Where a drone's folding arm meets the hull, its wires need holding so that no pull reaches the plugs inside.

- The wires pass through an 18 mm bore in a metal web 12 mm thick. Behind the web, on the hull side, there is room 23 mm high and 32 mm wide, but rounded corners leave the web's back flat only in a band 8 mm high across the middle.
- The bundle is two wires of 3.4 mm and one of 2.2 mm.
- Plugs are already fitted at both ends of the harness and go through the empty bore first.
- On the arm's side the wires bend down by up to 92 degrees each time the arm is folded, and they tug outward.
- Rain, -10 to +40 °C.
- Six to a craft: 1,800 a year.

The plugs are on before the grip, so it has to open and go round the wires. A 1 mm slit down one side does that. The rest is a soft plug that the bore itself squeezes shut, which needs no clamp or screw. EPDM stands weather and cold, and 1,800 a year suit a simple compression mould.

The body is 18.8 mm in an 18 mm bore. Pushing it in closes the slit and tightens the 7.4 mm hole on the bundle. Friction alone should not take the tugs, so two ears, 24 mm across, 7 mm high and 2 mm thick, bear on the flat band behind the web. The body fills the web's 12 mm. Over its last 5 mm the hole flares to 12.4 mm, so the wires bend over a slope and not over an edge when the arm folds.

The model, in build123d:

```python
"""Cable grip. Its ears lie behind the web and take the pull on the wires, which bend out of its flared mouth.

Drawn standing on end: z = 0 is the web's back, +z points to the arm, and y runs across."""

from build123d import *

GRIP_D, GRIP_BORE, GRIP_L, GRIP_EARS, GRIP_EAR_T, GRIP_FLARE = 18.8, 7.4, 12, (24, 7), 2, 2.5  # rubber bush that the cable bore squeezes onto the wires
SLIT = 1  # the grip opens here, and goes round the finished harness


def turned(profile, axis=Axis.Z):
    """A solid of revolution from (radius, along) points."""
    with BuildPart() as body:
        with BuildSketch(Plane.XZ):
            Polygon(*(profile if axis == Axis.Z else [(along, radius) for radius, along in profile]), align=None)
        revolve(axis=axis)
    return body.part


bore = turned([(0, -GRIP_EAR_T), (GRIP_BORE / 2, -GRIP_EAR_T), (GRIP_BORE / 2, GRIP_L - 2 * GRIP_FLARE), (GRIP_BORE / 2 + GRIP_FLARE, GRIP_L), (0, GRIP_L)])
with BuildPart() as grip:
    add(turned([(0, -GRIP_EAR_T), (GRIP_D / 2, -GRIP_EAR_T), (GRIP_D / 2, GRIP_L - 1), (GRIP_D / 2 - 0.6, GRIP_L), (0, GRIP_L)]))
    with BuildSketch():
        SlotOverall(*GRIP_EARS, rotation=90)
    extrude(amount=-GRIP_EAR_T)
    add(bore, mode=Mode.SUBTRACT)
    Box(GRIP_D, SLIT, 2 * GRIP_L, align=(Align.MAX, Align.CENTER, Align.CENTER), mode=Mode.SUBTRACT)

result = grip.part
```
